- The driven half of a centrifugal clutch: it takes the engine's torque from the shoes and turns a belt pulley.
- Datum: z = 0 at the open mouth, on the crank's axis.
- Friction liner: 63.9 mm outside, 60 mm inside, from z = 1 to 16. The shoes run inside it.
- Two ball bearings on the crank, 12 x 21 x 5 mm, at z = 17 to 22 and 49 to 54, with a spacer tube 15 mm across between their inner rings.
- Pulley: bore 28 mm, from z = 21.5 to 49, flange 50.6 mm across, with a keyway for a 5 x 5 x 18 mm key centred at z = 39.
- 5.7 N m at 9,200 rpm; the belt pulls with about 240 N, plus its pre-tension, at z = 31.5.
- The liner gets hot when the clutch slips.
- Yearly need: 200.

Drum, disc and pulley seat must run true to one another, so they are one piece, turned from 7075-T6. The alloy keeps the spinning mass low and carries heat away from the liner.

The drum is 68 mm outside and 64 mm inside, which leaves a bond gap round the liner. A 3.5 mm disc joins it to a stem just under 28 mm for the pulley. The two bearing seats lie at the ends of the stem's bore, and the belt pulls between them, so the bell doesn't tip.

The key seat is 3 mm deep and lies over the 18 mm bore between the bearings, with 2 mm of wall left beneath. The key's side force is 5.7/0.014 = 407 N, about 10 MPa on the seat.

Six 8 mm vents pierce the disc. A 36 mm collar holds the pulley 2 mm off it, so that its flange doesn't close them.

The model, in FreeCAD:

```python
"""Clutch bell."""

import math

import FreeCAD as App
import Part
from FreeCAD import Vector

Z = Vector(0, 0, 1)
TIGHT = 0.01  # an M7 seat lies so far under its nominal size
BOND = 0.03  # play of a seat that takes retaining compound
BELT_Z = 395.5
BELT_W = 15
DRIVE_KEY = (5, 5, 18, 3)
BELL_Z = 364
CRANK_TOP = 418
BELL_BEARINGS, BELL_SEAT = (381, CRANK_TOP - 5), 28
BELL_KEY_Z = 403


def parallel_key(key):
    """Form A; its underside lies on x = 0."""
    width, height, length, _ = key
    r = width / 2
    s = length / 2 - r
    outline = Part.Wire([
        Part.LineSegment(Vector(0, r, -s), Vector(0, r, s)).toShape(),
        Part.Arc(Vector(0, r, s), Vector(0, 0, s + r), Vector(0, -r, s)).toShape(),
        Part.LineSegment(Vector(0, -r, s), Vector(0, -r, -s)).toShape(),
        Part.Arc(Vector(0, -r, -s), Vector(0, 0, -s - r), Vector(0, r, -s)).toShape(),
    ])
    return Part.Face(outline).extrude(Vector(height, 0, 0))


def key_seat(key, shaft, z):
    return parallel_key(key).translated(Vector(shaft / 2 - key[3], 0, z))


def pulley_half(belt):
    return belt / 2 + 2.5


low, high = (z - BELL_Z for z in BELL_BEARINGS)
shoulder = BELT_Z - pulley_half(BELT_W) - BELL_Z
top = high + 5
seat = (BELL_SEAT - BOND) / 2
bore = (21 - TIGHT) / 2
edge = 0.3

# half section as (radius, height), with both ends chamfered
section = [
    (32 + edge, 0), (34 - edge, 0), (34, edge), (34, 19.5),
    (18, 19.5), (18, shoulder),
    (seat, shoulder), (seat, top - edge), (seat - edge, top),
    (bore + edge, top), (bore, top - edge), (bore, high),
    (9, high), (9, low + 5),
    (bore, low + 5), (bore, 16),
    (32, 16), (32, edge),
]
points = [Vector(r, 0, z) for r, z in section]
profile = Part.Face(Part.makePolygon(points + points[:1]))
bell = profile.revolve(Vector(0, 0, 0), Z, 360)

cutters = []
for i in range(6):  # vents
    angle = math.radians(30 + 60 * i)
    cutters.append(Part.makeCylinder(4, 20, Vector(25 * math.cos(angle), 25 * math.sin(angle), 0), Z))
cutters.append(key_seat(DRIVE_KEY, BELL_SEAT, BELL_KEY_Z - BELL_Z))

result = bell.cut(cutters)
Part.show(result)
```
